- Running surface of the innermost of three rollers that are keyed to one axle in a load-moving skate.
- Sits on an aluminium core, 125 mm across and 80 mm wide.
- Carries 16.6 kN at walking pace or less, and is dragged sideways at a friction of up to 0.7 when the skate turns on the spot.
- The outermost roller runs at 140 mm diameter. The rollers are 108 mm apart, and under full load the axle sinks about 0.55 mm more at each roller toward this one. All three should then carry alike.
- Runs on concrete and epoxy that it must not gouge, over swarf and through puddles.
- 120 a year.

Two steps of 0.55 mm would overload this roller if it were as large as the outermost. I take 0.6 mm off the radius per step, which makes it 137.6 mm and leaves 6.3 mm of tread on the core.

Polyurethane of 95 Shore A is firm enough for the load and softer than the floor. I expect it to flatten by about 0.9 mm. The contact is then some 22 mm long and 73 wide, at a mean of 10 MPa, to be confirmed on a loaded roller.

It is moulded straight onto the core, and the bond takes the drag. So thin a tread hardly spreads it, and the bond above the contact bears nearly all of it: 0.7 × 16.6 kN over 22 × 73 mm is about 7 MPa. That asks for a core that is blasted and primed, and a bonded sample should hold 10 MPa in shear before the first batch is moulded. The tread stops 1 mm short of each face of the core, so that the mould can shut on bare metal. Its sides lean in by 1 mm and its shoulders are rounded by 2 mm, so no sharp edge is dragged over the floor in a turn.

The part in build123d (millimetres):

```python
"""Inner tread."""

from build123d import *

AXLE_Z = 70
ROLLER_D, ROLLER_W, CORE_D, TREAD_EDGE, TREAD_SLOPE = 2 * AXLE_Z, 80, 125, 1, 1  # the tread's mould shuts on the core's bare edge
CAMBER = 0.6  # each roller's radius is so much less than its outer neighbour's: the frame's sag under the rated load evens them out


def outline(points, plane=Plane.XY):
    """A polygon; a point (x, y, r) is a rounded corner."""
    with BuildSketch() as sketch:
        Polygon(*[p[:2] for p in points], align=None)
        for x, y, r in [p for p in points if len(p) == 3]:
            fillet(sketch.vertices().sort_by_distance((x, y, 0))[0], r)
    return plane * sketch.sketch


def spun(points, mode=Mode.ADD):
    """A profile of (radius, z) points, revolved about z."""
    revolve(outline(points, Plane.XZ), Axis.Z, mode=mode)


def turned(profile):
    with BuildPart() as part:
        spun(profile)
    return part.part


r = ROLLER_D / 2 - 2 * CAMBER

result = turned([(CORE_D / 2, TREAD_EDGE), (r, TREAD_EDGE + TREAD_SLOPE, 2), (r, ROLLER_W - TREAD_EDGE - TREAD_SLOPE, 2), (CORE_D / 2, ROLLER_W - TREAD_EDGE)])
```
